Two legs swing down from a folding ramp and raise it with two robots on it. You're designing the leg itself, two off.

Work from the leg's shaft axis. A sprocket beside the leg drives it through four M6 screws on a 36 mm circle, set at 45 degrees to the leg's length; its hub is 52 mm across. The 15 mm shaft passes through, and a 5 mm key, its top 9.5 mm from the axis, must slide past the leg during assembly, at right angles to its length. At 281 mm an M6 bolt carries a 40 mm roller on each side. Only the rollers may touch the floor, also with the leg upright.

When stowed, a 25 mm tube lies along one edge, from 48 to 73 mm out, its nearest corner 19 mm from the leg's centreline. Beside it, from 73 to 83 mm out, sits a microswitch that one of the legs must press when stowed: its body is 21.5 mm from the centreline, and its leaf's free tip 15 mm, about 78 mm out.

A slip clutch limits torque to 200 N·m per leg, or 400 if one leg takes it all.

The load bends the leg in its own plane, so a flat bar on edge suits it: 8 mm 6061, laser-cut, with drilled screw holes.

It tapers from 50 mm deep at the shaft to 36 mm at the rollers, following the bending moment. The end is rounded and stops 16 mm past the roller bolt. The rollers' radius is 20 mm, so they always reach the floor first.

One edge is cut back to 17.5 mm from the centreline between 44 and 82 mm. Without this the leg would strike the stowed tube; with it about 1.5 mm remains. The cut runs on past the tube to clear the switch's body too, and its edge pushes the leaf's tip in by about 2.5 mm.

The shaft hole is 15.3 mm and has a 6 mm slot through which the key slides. It carries no torque, since the four screws do. Across the outer pair of screw holes, 200 N·m gives about 75 MPa. All 400 on one leg gives 150, against a yield of 276.

The model, in CadQuery:

```python
"""Lever."""

import cadquery as cq

CLEAR = {3: 3.4, 4: 4.5, 5: 5.5, 6: 6.6, 10: 10.2}  # clearance holes
SHAFT, LIFT_SHAFT = 12, 15
KEYWAYS = {SHAFT: (4, 3.5), LIFT_SHAFT: (5, 4.5)}  # DIN 6885: the key's side, and its floor from the shaft's axis
LEVER_LENGTH, LEVER_TAIL, LEVER_ROOT, LEVER_TIP, LEVER_THICK = 281, 34, 25, 18, 8  # root and tip are half widths
LEVER_CIRCLE = 36
LEVER_RELIEF, RELIEF_FLOOR = (44, 82), 17.5  # clears the tube and the switch's body when stowed


def make_lever():
    """Its shaft is the origin, its rollers lie on +x."""
    def edge(x, side):
        return x, side * (LEVER_ROOT - x * (LEVER_ROOT - LEVER_TIP) / LEVER_LENGTH)

    nose, (near, far) = LEVER_LENGTH + 16, LEVER_RELIEF
    relief = [edge(near - 12, -1), (near, -RELIEF_FLOOR), (far, -RELIEF_FLOOR), edge(far + 24, -1)]
    outline = [edge(-LEVER_TAIL, -1), *relief, edge(nose, -1), edge(nose, 1), edge(-LEVER_TAIL, 1)]
    key, floor = KEYWAYS[LIFT_SHAFT]
    relief_box = cq.selectors.BoxSelector((near - 13, -LEVER_ROOT - 1, -1), (far + 25, 0, LEVER_THICK + 1))

    return (
        cq.Workplane("XY")
        .polyline(outline).close()
        .extrude(LEVER_THICK)
        .edges("|Z").edges(relief_box).fillet(10)
        .edges("|Z and <X").fillet(3)
        .edges("|Z and >X").fillet(16)
        .faces(">Z").workplane(origin=(0, 0, 0))
        .pushPoints([(0, 0)]).hole(LIFT_SHAFT + 0.3)
        .pushPoints([(LEVER_LENGTH, 0)]).hole(CLEAR[6])
        .pushPoints([(0, 0)]).polarArray(LEVER_CIRCLE / 2, 45, 360, 4).hole(CLEAR[6])
        .pushPoints([(0, (floor + key - 1) / 2)])
        .slot2D(floor + key - 1 + key + 1, key + 1, 90)
        .cutThruAll()
    )


result = make_lever()
```
